A thin metal tape is wound on a drum and must not spring open, so two springs press on the coil, each with about 10 N when it is full and about 4 N when it is empty. With the drum's axis as datum, the coil's radius falls from 32.3 to 28 mm between flanges 51.6 mm apart; one spring is fixed to a flat face 36 mm from the axis and 12 mm wide, centred 32 mm below it, with two M3 threads 16 mm apart along the drum. The other spring's face is the same, a quarter turn further round: 36 mm above the axis, and centred 32 mm from it toward the first one's side. The two together may brake the drum with no more than 100 N mm, in vacuum and without grease. A year's need is two.

The force may drop 6 N while the coil shrinks 4.3 mm, so the leaf needs a rate of about 1.4 N/mm. A strip 30 mm wide and 0.3 mm thick, touching the coil some 30 mm from its root, would give 3 x 193,000 x 0.0675 / 30³ = 1.45 N/mm.

That rate holds only at 30 mm, though, and the contact moves from about 28 mm from the root on the full coil to 34 mm on the empty one. Set for 10 N on the full coil, such a leaf would still be bent back by only 2.4 mm on the empty one, and give 39,100 x 2.4 / 34³ = 2.4 N there, not 4 N. The strip is therefore 0.25 mm thick. Made with a sharper bend, it touches the coil some 1.7 mm nearer the root than the thicker leaf, at 26.3 and 32.3 mm. It is bent back by 8 mm on the full coil and 6 mm on the empty, and gives 22,600 x 8 / 26.3³ = 10 N and 22,600 x 6 / 32.3³ = 4 N. Its root then sees 10 x 26.3 / 0.3125 = 840 MPa, which calls for full-hard 301 spring strip.

The leaf is 39 mm long from its bend, which lies 2 mm past the root at the face's edge, so its end stands at least 8 mm past the contact and can't dig into the tape. It is drawn roughly as it lies on the full coil, 8 degrees from the root. Bent to that, it would hardly press at all: it is made with a bend of 27 degrees, measured free, so that it then stands some 8 mm further in and gives the 10 N. The 30 mm width stays well clear of the flanges.

It is laser-cut and bent once. A dry PTFE film, with friction near 0.1, keeps the drag to 2 x 10 x 0.1 x 32.3 = 65 N mm.

The model, in FreeCAD:

```python
"""Keeper spring, drawn as on the full coil.

The origin is at the bend, on the fixing face: 36 mm from the drum's axis and 24 mm below it
for the lower spring. There x points up, y along the drum and z toward the axis.
"""

import math
import FreeCAD as App
import Part
from FreeCAD import Vector

Z = Vector(0, 0, 1)
CLEAR = {3: 3.4}

KEEPER_BOLT = 8
KEEPER_W = 30
KEEPER_T = 0.25
KEEPER_R = 1.5
KEEPER_ROOT = 14
KEEPER_L = 39
KEEPER_BEND = 8  # as the full coil holds it; it is made with a bend of 27, measured free
BAR = 12
KEEPER_BOLTS = [Vector(BAR / 2 - KEEPER_ROOT, s * KEEPER_BOLT, 0) for s in (-1, 1)]


def polar(r, angle):
    """A vector in the XZ plane, at an angle from x toward z."""
    return Vector(r * math.cos(math.radians(angle)), 0, r * math.sin(math.radians(angle)))


def folded(root, leaf, bend, thickness, radius):
    """The section of a bent sheet."""
    middle = radius + thickness / 2
    centre = Vector(-middle * math.tan(math.radians(bend / 2)), 0, radius + thickness)
    half = polar(thickness / 2, bend + 90)
    tip = leaf + Vector(0, 0, thickness / 2)

    # the bend's outer and inner arcs, from the root to the leaf
    outer = [centre + polar(radius + thickness, a - 90) for a in (0, bend / 2, bend)]
    inner = [centre + polar(radius, a - 90) for a in (0, bend / 2, bend)]
    root_low = Vector(-root, 0, 0)
    root_high = Vector(-root, 0, thickness)

    edges = [
        Part.LineSegment(root_low, outer[0]).toShape(),
        Part.Arc(*outer).toShape(),
        Part.LineSegment(outer[2], tip - half).toShape(),
        Part.LineSegment(tip - half, tip + half).toShape(),
        Part.LineSegment(tip + half, inner[2]).toShape(),
        Part.Arc(inner[2], inner[1], inner[0]).toShape(),
        Part.LineSegment(inner[0], root_high).toShape(),
        Part.LineSegment(root_high, root_low).toShape(),
    ]
    return Part.Face(Part.Wire(edges))


leaf = polar(KEEPER_L, KEEPER_BEND)
section = folded(KEEPER_ROOT, leaf, KEEPER_BEND, KEEPER_T, KEEPER_R)
section.translate(Vector(0, -KEEPER_W / 2, 0))
part = section.extrude(Vector(0, KEEPER_W, 0))

over = 0.3 * CLEAR[3]
for p in KEEPER_BOLTS:
    part = part.cut(Part.makeCylinder(CLEAR[3] / 2, KEEPER_T + 2 * over, p - Z * over, Z))

result = part
Part.show(result)
```
